Bottom half of a small jumping toy car's body. Datum: middle of the axle; x along it, y rearward, z up.
- Upper shell meets it at z = 0. The face shell's rear edge runs from y = -23.6 at z = 0 to y = -24.7 at z = -20.2, then steps forward to y = -29 at z = -21 and runs on down through y = -30.5 at z = -26; its tabs (1.9 mm holes) rest at (±32.4, -21.4), z = -8.2.
- Jump unit rests at z = -4.8 on (±26.3, -11.5) and (±8.2, 44.5), 2.2 mm holes. Its foot passes out at the rear and pushes with up to 96 N along y. If the foot finds no floor, two buffers in the unit stop it with some 1300 N along y.
- Wheel drives: cases 17.6 mm high about z = 0, x = 41.6 to 52.6; posts end at z = -6.5, at (±51.5, -11.4) and (±44.4, 32.7). Each passes out along the axle in a collar 14 mm across, with a 15.2 mm flange inside the shell's end, and brings 100 N in a landing.
- Cell 20.5 × 27.5 × 7 mm, centred at y = 2.8, put in from below.
- Skid, 27.5 mm wide, y = -23 to 29.5, closes the bottom at z = -31.4. Three 1.7 mm tapping screws hold it from below, at (±8.2, -14.5) and (0, 23).
- Beyond x = 50, stay within 40 mm of the axle.
- Dry indoor use; 100,000 a year.

All seats and screws face up or down, so I make this an ABS moulding that draws straight along z. The slanted cheek vents, screw wells and cell bay all open along the draw and need no slides.

The skin is about 1 mm thick, so loads go into ribs. Two 1.25 mm ribs in each outrigger are notched round the gear case with 0.1 mm clearance, and share the 100 N landing with the screws. The jump unit stands on four posts. The rear two stand whole in the rear window, each backed by a 1.1 mm rib along y against the 96 N thrust. The front posts are tall, so their pilot holes go 13 mm deep to core them out.

The rear posts alone would be too weak for a shot that finds no floor. At least half of its 1300 N passes through the posts to the rest of the car, and the short rear two take nearly all of that, some 325 N each. They stand 4.7 mm clear of their ribs; held at both ends, each would bend with 325 × 4.7 / 2 = 764 N mm on its own section of 6.1 mm³, which is 125 MPa, and ABS yields near 45 MPa. So each has a web in front of it, 2 mm thick and 6 mm long, from the floor up to the seat at z = -4.8; the jump unit bears on it too and keeps the post's top from tilting. The section is 35 mm³ right up to the seat, and the stress there some 22 MPa, or 43 MPa if all 1300 N went through the rear two. The webs are thicker than the skin, so like the posts they may leave faint sink marks under the tail.

The cell lies under a 15 mm wide strap across its bay, which leaves the bay open downward for the skid to close. The rear window has a notch in its sill, 11.6 mm wide, for the foot's pad.

The model, in CadQuery:

```python
"""Lower shell."""

import math
import cadquery as cq

DRAFT, PIN_DRAFT, SHUT_DRAFT = 1, 0.6, 3  # the last where steel shuts on steel
WALL = 0.95
RIB = 1.1
CASE_WALL = 0.8
DRIVE_WALL = 0.7
SEAM = 0.1
SMALL_HOLE, SMALL_PILOT, SMALL_BOSS, SMALL_WELL = 1.9, 1.35, 3.6, 3.7  # 1.7 x 5
LARGE_PILOT = 1.6
LARGE_BOSS = 4
PILOT_DEPTH, CORED_DEPTH = 5.6, 13  # the pilots of tall posts go on down, to core them out
BELLY = [(3, 39.6, -45, 50.5, 0, 3, 3.2), (-10, 38.6, -43, 49, 0, 3, 3.1), (-20, 36.5, -39.5, 45.5, 0, 2.9, 2.9), (-27, 32.5, -34.5, 40, 0, 2.8, 2.8),
         (-32, 25.5, -27, 33, 0, 2.6, 2.6), (-35.5, 11, -10, 21, 3, 2.4, 2.4)]
OUTRIGGER = [(30, -18, 39, 14.5), (46, -17, 38.5, 13.7), (54, -16, 28.5, 12.5), (58.7, -13.4, 12.5, 8.9)]  # x, front, rear, half height
OUTRIGGER_LEAN = 0.25
FACE_EDGE = [(-60, 16.1), (-24.3, 12.5), (-23.6, 0), (-24.7, -20.2), (-29, -21), (-30.5, -26), (-31.5, -45), (-60, -45)]  # seam, seen from the side
FACE_TAB = (32.4, -21.4)
FACE_TAB_Z = -8.2
OUTRIGGER_WINDOW = (45, 48.4, -4.5)
REAR_WINDOW_X = 21
REAR_WINDOW_Z = (-9, 1)
PAD_WINDOW = (5.8, -17)
CHEEK_VENTS, CHEEK_VENT_W, CHEEK_VENT_TOP = [((26.5, -22), 36), ((28.3, -16), 50), ((29, -8), 52), ((29, 0), 52), ((28.5, 8), 52)], 1.5, -20.5  # inner end, heading
CHEEK_RIB, CHEEK_GROOVE = (20.5, -28.7, -25.3), (21.7, -27.4, -26.6)  # inner end, front, rear
CHIN_TAB = (5, -28.8)
SKID_W = 27.5
SKID_Y = (-23, 2, 29.5)
SKID_TOP = -31.4
SKID_SCREWS = [(8.2, -14.5), (-8.2, -14.5), (0, 23)]
FLOOR_Z = SKID_TOP + RIB
CELL = (20.5, 27.5, 7)
CELL_Y = 2.8
CELL_PLAY = 0.4
CRADLE_W, CRADLE_Z, CRADLE_WALL = 15, -25.8, 1.3  # the strap over the cell's bay, and its underside
DRIVE_ROOM_X = (42.7, 51.7)
DRIVE_ROOM_Z = 8.1
WHEEL_MOTOR_X = 41.6
CASE_X, CASE_TOP = (WHEEL_MOTOR_X, DRIVE_ROOM_X[1] + 0.7), DRIVE_ROOM_Z + DRIVE_WALL
SNOUT_R = 7
SNOUT_X = (56.1, 61.5, 65.9)
COLLAR_FLANGE_D = 15.2
SADDLE_Y, SADDLE_Z, SADDLE_W = (-2.5, 7.5), 5.8, 1.25
SHELL_SCREWS, SHELL_LUG = [(51.5, -11.4), (44.4, 32.7)], 6.5
ROD_Z = -4
MOUNT_SCREWS = [(26.3, -11.5), (-26.3, -11.5), (8.2, 44.5), (-8.2, 44.5)]
POST_WEB = (2, 6)  # in front of each rear post: thickness, length


def slope(height, draft=DRAFT):
    return abs(height) * math.tan(math.radians(draft))


def grown(points, by):
    """A polygon with each side moved out."""
    corners = [cq.Vector(point) for point in points]
    sides = list(zip(corners, corners[1:] + corners[:1]))
    turn = math.copysign(1, sum(a.cross(b).z for a, b in sides))
    outward = [(b - a).cross(cq.Vector(0, 0, turn)).normalized() for a, b in sides]
    return [c + (m + n) * (by / (1 + m.dot(n))) for c, m, n in zip(corners, outward[-1:] + outward, outward)]


def prism(points, z0, z1, draft=DRAFT):
    """A polygon at z0, drawn to z1; its sides lean in by the draft."""
    corners, top = ([c + cq.Vector(0, 0, z) for c in grown(points, by)] for z, by in ((z0, 0), (z1, -slope(z1 - z0, draft))))
    sides = [[corners[k - 1], corners[k], top[k], top[k - 1]] for k in range(len(top))]
    faces = [cq.Face.makeFromWires(cq.Wire.makePolygon(loop, close=True)) for loop in (corners, top, *sides)]
    return cq.Solid.makeSolid(cq.Shell.makeShell(faces))


def block(x0, x1, y0, y1, z0, z1, draft=DRAFT):
    return prism([(x0, y0), (x1, y0), (x1, y1), (x0, y1)], z0, z1, draft)


def front_prism(points, y0, y1, draft=0):
    """A polygon of x, z at y0, drawn to y1."""
    return prism(points, -y0, -y1, draft).moved(cq.Location(cq.Plane.named("XZ")))


def side_prism(points, x0=-70, x1=70):
    """A polygon of y, z, drawn along the axle."""
    return prism(points, x0, x1, 0).moved(cq.Location(cq.Plane.named("YZ")))


def boss(d, z0, z1, draft=PIN_DRAFT, at=(0, 0)):
    """A round post or hole, d across at z0, that narrows toward z1."""
    height = abs(z1 - z0)
    post = cq.Solid.makeCone(d / 2, d / 2 - slope(height, draft), height) if draft else cq.Solid.makeCylinder(d / 2, height)
    return post.moved(cq.Location(cq.Plane((*at, z0), (0.8, 0.6, 0), (0, 0, z1 - z0))))


def rod(d, start, end):
    way = cq.Vector(end) - cq.Vector(start)
    return cq.Solid.makeCylinder(d / 2, way.Length, cq.Vector(start), way)


def both(*shapes):
    """Each shape and its mirror image on the other side of the body."""
    return [twin for shape in shapes for twin in (shape, shape.mirror("YZ"))]


def moved(shape, x=0, y=0, z=0):
    return shape.translate(cq.Vector(x, y, z))


def evened(levels, count=13):
    """Levels at even steps, on curves through the given ones that never overshoot them."""
    steps = [math.hypot(b[0] - a[0], max(abs(v - u) for u, v in zip(a[1:4], b[1:4]))) for a, b in zip(levels, levels[1:])]
    rates = [[(v - u) / h for u, v in zip(a, b)] for a, b, h in zip(levels, levels[1:], steps)]
    slopes = [rates[0], *([2 * p * q / (p + q) if p * q > 0 else 0 for p, q in zip(a, b)] for a, b in zip(rates, rates[1:])), rates[-1]]
    count, out = min(count, 2 * len(levels) - 1), []
    for i in range(count):
        s, k = i * sum(steps) / (count - 1), 0
        while k < len(steps) - 1 and s > steps[k]:
            s, k = s - steps[k], k + 1
        t, h = s / steps[k], steps[k]
        out.append([(1 + 2 * t) * (1 - t) ** 2 * a + t * (1 - t) ** 2 * h * p + t * t * (3 - 2 * t) * b + t * t * (t - 1) * h * q
                    for a, b, p, q in zip(levels[k], levels[k + 1], slopes[k], slopes[k + 1])])
    return out


def ring(z, half, front, rear, widest, full_front, full_rear, sag=0):
    """24 points round one level."""
    points = []
    for way, depth, power in ((1, rear - widest, full_rear), (-1, front - widest, full_front)):
        turns = [k * math.pi / 200 for k in range(201)]
        fine = [cq.Vector(way * half * math.copysign(abs(math.cos(t)) ** (2 / power), math.cos(t)), widest + depth * abs(math.sin(t)) ** (2 / power), z) for t in turns]
        run = [0]
        for a, b in zip(fine, fine[1:]):
            run.append(run[-1] + (b - a).Length)
        for k in range(12):
            s = run[-1] * k / 12
            i = max(j for j, length in enumerate(run) if length <= s)
            points.append(fine[i] + (fine[i + 1] - fine[i]) * ((s - run[i]) / (run[i + 1] - run[i])))
    return [p - cq.Vector(0, 0, sag * (min(p.y - widest, 0) / (front - widest)) ** 2) for p in points]


def normals_of(rings, k):
    points, below, above = rings[k], rings[max(k - 1, 0)], rings[min(k + 1, len(rings) - 1)]
    up = math.copysign(1, rings[-1][0].z - rings[0][0].z)
    return [((points[(i + 1) % 24] - points[i - 1]).cross(above[i] - below[i]) * up).normalized() for i in range(24)]


def sunk(rings, k, wall):
    """Ring k moved in by the wall, square to the surface, and kept level."""
    normals = normals_of(rings, k)
    drop = wall * (math.copysign(1, rings[-1][0].z - rings[0][0].z) if k == len(rings) - 1 else sum(n.z for n in normals) / 24)
    return [p - cq.Vector(n.x, n.y, 0) * ((wall - drop * n.z) / (1 - n.z**2)) - cq.Vector(0, 0, drop) for p, n in zip(rings[k], normals)]


def lofted(rings):
    wires = []
    for points in rings:
        halves = []
        for way, half in ((1, points[:13]), (-1, points[12:] + points[:1])):
            step = way * (half[1] - half[0]).Length
            halves.append(cq.Edge.makeSpline(half, tangents=[cq.Vector(0, step, 0), cq.Vector(0, -step, 0)], parameters=list(range(13)), scale=False))
        wires.append(cq.Wire.assembleEdges(halves))
    return cq.Solid.makeLoft(wires)


def stack(levels, wall=0):
    """A smooth body through its levels; with a wall, the room inside it."""
    rings = [ring(*level) for level in evened(levels)]
    return lofted([sunk(rings, k, wall) for k in range(len(rings))] if wall else rings)


def outrigger(wall=0, deck=1.05):
    rows = [(x - wall * (k == len(OUTRIGGER) - 1) - wall * 0.3 * (k > 0), front + wall * 1.05, rear - wall * (1.1, 1.4, 2.5, 2.6)[k], high - wall * deck) for k, (x, front, rear, high) in enumerate(OUTRIGGER)]
    tip = rows[-1][0] - 0.2
    draft = front_prism([(tip, 0), (tip - slope(20), 20), (tip + 5, 20), (tip + 5, -20), (tip - slope(20), -20)], -30, 50)
    wires = [cq.Wire.makePolygon([cq.Vector(*point) for point in (
        (x, front, 0), (x, front + OUTRIGGER_LEAN * high, high), (x, rear - OUTRIGGER_LEAN * high, high), (x, rear, 0),
        (x, rear - OUTRIGGER_LEAN * high, -high), (x, front + OUTRIGGER_LEAN * high, -high))], close=True) for x, front, rear, high in rows]
    return cq.Solid.makeLoft(wires, True).cut(draft).clean()


def well(at, d, z0, z1):
    """A screw well in an outrigger, open toward the nearer edge."""
    x, y = at
    return boss(d, z0, z1, -DRAFT, at).fuse(block(x - d / 2 + 0.3, x + d / 2 - 0.3, y, y + math.copysign(9, y), z0, z1, -DRAFT)).clean()


def snout_hole():
    return rod(2 * (SNOUT_R + SEAM), (OUTRIGGER[2][0] + 1, 0, 0), (OUTRIGGER[3][0] + 3, 0, 0))


def saddles(side):
    """Ribs in an outrigger, notched for the gear case; they take the wheel's landing."""
    x0, x1 = CASE_X[0] - SEAM, CASE_X[1] + 0.2 + SEAM
    notch = block(x0, x1, -20, 20, 0, side * (CASE_TOP + SEAM))
    cone = cq.Solid.makeCone(CASE_TOP + 0.3, SNOUT_R + 0.2, SNOUT_X[0] - CASE_X[1], cq.Vector(CASE_X[1], 0, 0), cq.Vector(1, 0, 0))
    flange = along_axle(COLLAR_FLANGE_D + 0.4, SNOUT_X[0] - 0.3, 61)
    return both(*(block(36.5, 60, y - SADDLE_W / 2, y + SADDLE_W / 2, side * SADDLE_Z, side * 24, -PIN_DRAFT).cut(notch).cut(cone).cut(flange).clean() for y in SADDLE_Y))


def skid_plan(grow, z0, z1, draft):
    """Square in front, half an ellipse behind."""
    front, widest, rear = SKID_Y
    outlines = []
    for z, out in ((z0, grow), (z1, grow - slope(z1 - z0, draft))):
        half = SKID_W / 2 + out
        corners = [cq.Vector(x, y, z) for x, y in ((-half, widest), (-half, front - out), (half, front - out), (half, widest))]
        tail = cq.Edge.makeEllipse(rear - widest + out, half, cq.Vector(0, widest, z), cq.Vector(0, 0, 1), cq.Vector(0, 1, 0), -90, 90)
        outlines.append(cq.Wire.assembleEdges([*(cq.Edge.makeLine(a, b) for a, b in zip(corners, corners[1:])), tail]))
    return cq.Solid.makeLoft(outlines, True)


def lower_skin():
    belly = stack(BELLY)
    rib = moved(belly, x=0.7, z=-1).intersect(block(CHEEK_RIB[0], 40, *CHEEK_RIB[1:], -19, -36, PIN_DRAFT))
    groove = block(CHEEK_GROOVE[0], 40, *CHEEK_GROOVE[1:], -21.5, -36, -PIN_DRAFT).cut(moved(belly, x=0.35, z=-0.5))
    chin = moved(belly, z=-0.5).intersect(block(-CHIN_TAB[0], CHIN_TAB[0], -33, CHIN_TAB[1], -28, -36))
    return (
        cq.Workplane(obj=belly)
        .union(cq.Workplane().add(both(outrigger(), rib.cut(groove).clean())))
        .union(chin)
    )


def cell_strap():
    """It bridges the cell's bay, which opens downward: the cell is taped under it, and the skid is its door, with 2 mm left to swell in."""
    half, top = CELL[0] / 2 + CELL_PLAY + RIB, CRADLE_Z + CRADLE_WALL
    return block(-half, half, CELL_Y - CRADLE_W, CELL_Y + CRADLE_W, FLOOR_Z - 0.5, top).intersect(
        block(-20, 20, CELL_Y - CRADLE_W / 2, CELL_Y + CRADLE_W / 2, top, FLOOR_Z - 0.5, -SHUT_DRAFT))


def lower_room():
    floor, seat = FLOOR_Z, ROD_Z - CASE_WALL
    x, y = FACE_TAB
    wells = both(*(well(at, SMALL_WELL + 2 * WALL, -SHELL_LUG, -16) for at in SHELL_SCREWS))
    skid_posts = [boss(SMALL_BOSS, floor + 4.4, floor - 1, -DRAFT, at) for at in SKID_SCREWS]
    mounts = [boss(LARGE_BOSS, seat, -36, -PIN_DRAFT, at).cut(boss(LARGE_PILOT, seat + 1, seat - (CORED_DEPTH if at[1] < 0 else PILOT_DEPTH), at=at)) for at in MOUNT_SCREWS]
    post = boss(SMALL_BOSS, FACE_TAB_Z, -30, -PIN_DRAFT, FACE_TAB).fuse(block(x, 39, y - 0.6, y + 0.6, FACE_TAB_Z - 0.5, -30, -PIN_DRAFT)).clean()
    face_posts = both(post.cut(boss(SMALL_PILOT, FACE_TAB_Z + 1, FACE_TAB_Z - PILOT_DEPTH, at=FACE_TAB)))
    ribs = [block(x - RIB / 2, x + RIB / 2, y + LARGE_PILOT, 55, REAR_WINDOW_Z[0] - 0.5, -30, -PIN_DRAFT) for x, y in MOUNT_SCREWS[2:]]  # ribs that take the jump's thrust
    webs = [block(x - POST_WEB[0] / 2, x + POST_WEB[0] / 2, y - LARGE_BOSS / 2 - POST_WEB[1], y - LARGE_PILOT, seat, -36, -PIN_DRAFT) for x, y in MOUNT_SCREWS[2:]]  # webs up to the seat, for a shot that finds no floor
    return (
        cq.Workplane(obj=stack(BELLY, WALL + 0.02))
        .union(cq.Workplane().add(both(outrigger(WALL, deck=1.15))))
        .cut(cq.Workplane().add(wells))
        .cut(cq.Workplane().add(saddles(-1)))
        .cut(skid_plan(RIB + SEAM, floor, -37, -DRAFT))
        .cut(cq.Workplane().add(skid_posts))
        .cut(cq.Workplane().add(mounts))
        .cut(cq.Workplane().add(face_posts))
        .cut(cq.Workplane().add(ribs))
        .cut(cq.Workplane().add(webs))
        .cut(cell_strap())
    )


def lower_windows():
    vents = [moved(block(0, 20, -CHEEK_VENT_W / 2, CHEEK_VENT_W / 2, CHEEK_VENT_TOP, -40, -DRAFT).rotate(cq.Vector(0, 0, 0), cq.Vector(0, 0, 1), heading), *start)
             for start, heading in CHEEK_VENTS]
    return cq.Workplane().add([
        skid_plan(SEAM, SKID_TOP, -45, -DRAFT), pocket((0, CELL_Y), CELL, CELL_PLAY, SKID_TOP - 1, CRADLE_Z, DRAFT),
        *(boss(SMALL_PILOT, SKID_TOP - 1, SKID_TOP + PILOT_DEPTH + 1, at=at) for at in SKID_SCREWS),
        *both(*vents, *(well(at, SMALL_WELL, -SHELL_LUG - WALL, -18) for at in SHELL_SCREWS), *(boss(SMALL_HOLE, 1 - SHELL_LUG, -10, 0, at) for at in SHELL_SCREWS))])


def lower_parting():
    """All that lies above the seam of the lower shell. The jump unit's rear posts stand whole in its window."""
    x0, x1, floor = OUTRIGGER_WINDOW
    face = moved(side_prism([(-60, 1), (FACE_EDGE[2][0], 1), *FACE_EDGE[2:]], -48, 48), y=SEAM, z=-SEAM)
    half, sill = REAR_WINDOW_X + 0.5, REAR_WINDOW_Z[0]
    rear_window = front_prism([(half, 1), (half - 0.4, sill + 2.8), (half - 3.4, sill), (3.4 - half, sill), (0.4 - half, sill + 2.8), (-half, 1)], 44.3, 88)
    half, low = PAD_WINDOW
    mouth = half + slope(low + 1.5, SHUT_DRAFT)
    pad_window = front_prism([(mouth, 1), (half, low + 2.5), (half - 2.5, low), (2.5 - half, low), (-half, low + 2.5), (-mouth, 1)], 44.3, 88)
    return (
        cq.Workplane(obj=block(-90, 90, -90, 90, 0, 30, 0))
        .union(face)
        .union(rear_window)
        .union(pad_window)
        .cut(cq.Workplane().add([boss(LARGE_BOSS + 1, ROD_Z, sill - 1, 0, at) for at in MOUNT_SCREWS[2:]]))
        .union(cq.Workplane().add(both(snout_hole(), block(x0, x1, -21, -13.5, 1, floor, 3))))
    )


def make_lower_shell():
    return lower_skin().cut(lower_room()).cut(lower_parting()).cut(lower_windows())


def pocket(at, size, grow, z0, z1, draft=0):
    return block(at[0] - size[0] / 2 - grow, at[0] + size[0] / 2 + grow, at[1] - size[1] / 2 - grow, at[1] + size[1] / 2 + grow, z0, z1, draft)


def along_axle(d, x0, x1, y=0):
    return rod(d, (x0, y, 0), (x1, y, 0))


result = make_lower_shell()
```
